- Carries a control cabinet's electrics, about 11 kg, so that they can be wired on a bench and then set into the machine.
- It lies on a flat plate with M5 threads at x ±220, y −150 and 190 mm. All positions are from the machine's middle.
- Six servo drives: M4 screws at x ±35, ±105, ±175; y 48 and 212.
- Equipment rail: M4 at x ±220, y −45.
- Mains filter: M4 at x −167 and −53, y −152.
- Circuit board: M3 standoffs with 6 mm studs at x 80 and 190, y −180 and −100.
- Earth stud: M5, self-clinching, pressed in flush from below, at x 10, y −150. The piece must conduct to the drives' feet.
- No screw may need a nut underneath.
- Room: x ±235, y −200 to 240 mm.
- Dry, fan-cooled. 50 a year.

Every unit is screwed on from above and the underside lies flat, so the threads must be in the piece itself. That calls for a plate thick enough to tap: 8 mm gives an M4 thread two diameters. Thin sheet would need 20 inserted nuts standing proud below.

Aluminium 5052 keeps it to about 4 kg. It is left bare, so the drives' feet and the earth stud have metal contact.

The plate measures 460 × 420 mm, which leaves 10 mm from the fixing screws' centres to the side edges and 40 mm to the front and rear ones. It has sixteen M4 threads for drives, rail and filter, and four M3 for the board. Four 5.5 mm holes pass the M5 screws into the plate below, and a 5 mm hole takes the earth stud.

The outline is laser cut, and the holes are then drilled and tapped. There are no folds.

The part in CadQuery (millimetres):

```python
"""Chassis."""

import cadquery as cq

CLEAR = {3: 3.4, 4: 4.5, 5: 5.5, 6: 6.6, 8: 9, 10: 11}
CHASSIS_T, CHASSIS_W, CHASSIS_L, CHASSIS_Y, CHASSIS_PITCH = 8, 460, 420, 20, (440, 340)
DRIVE_Y = 130
DRIVE_SCREWS = 164
DRIVE_X = (35, -35, -175, -105, 105, 175)
RAIL_AT = (0, -45)
RAIL_SCREWS = 440
FILTER_AT = (-110, -152)
FILTER_SCREWS = 114
BOARD_AT = (135, -140)
BOARD_PITCH = (110, 80)
EARTH_AT = (10, -150)
EARTH_THREAD = 5


def corners(w, h, about=(0, 0)):
    return [(about[0] + x * w / 2, about[1] + y * h / 2) for x, y in ((1, 1), (-1, 1), (-1, -1), (1, -1))]


CHASSIS_FEET = corners(*CHASSIS_PITCH, (0, CHASSIS_Y))
DRIVE_FEET = [(x, DRIVE_Y + y * DRIVE_SCREWS / 2) for x in DRIVE_X for y in (1, -1)]
RAIL_FEET = [(RAIL_AT[0] + x * RAIL_SCREWS / 2, RAIL_AT[1]) for x in (1, -1)]
FILTER_FEET = [(FILTER_AT[0] + x * FILTER_SCREWS / 2, FILTER_AT[1]) for x in (1, -1)]
BOARD_FEET = corners(*BOARD_PITCH, BOARD_AT)


result = (
    cq.Workplane("XY")
    .pushPoints([(0, CHASSIS_Y)])
    .rect(CHASSIS_W, CHASSIS_L)
    .extrude(CHASSIS_T)
    .faces(">Z")
    .workplane(origin=(0, 0, CHASSIS_T))
    .pushPoints(CHASSIS_FEET)
    .hole(CLEAR[5])
    .pushPoints([EARTH_AT])
    .hole(EARTH_THREAD)
    .pushPoints(DRIVE_FEET + RAIL_FEET + FILTER_FEET)
    .hole(4)
    .pushPoints(BOARD_FEET)
    .hole(3)
)
```
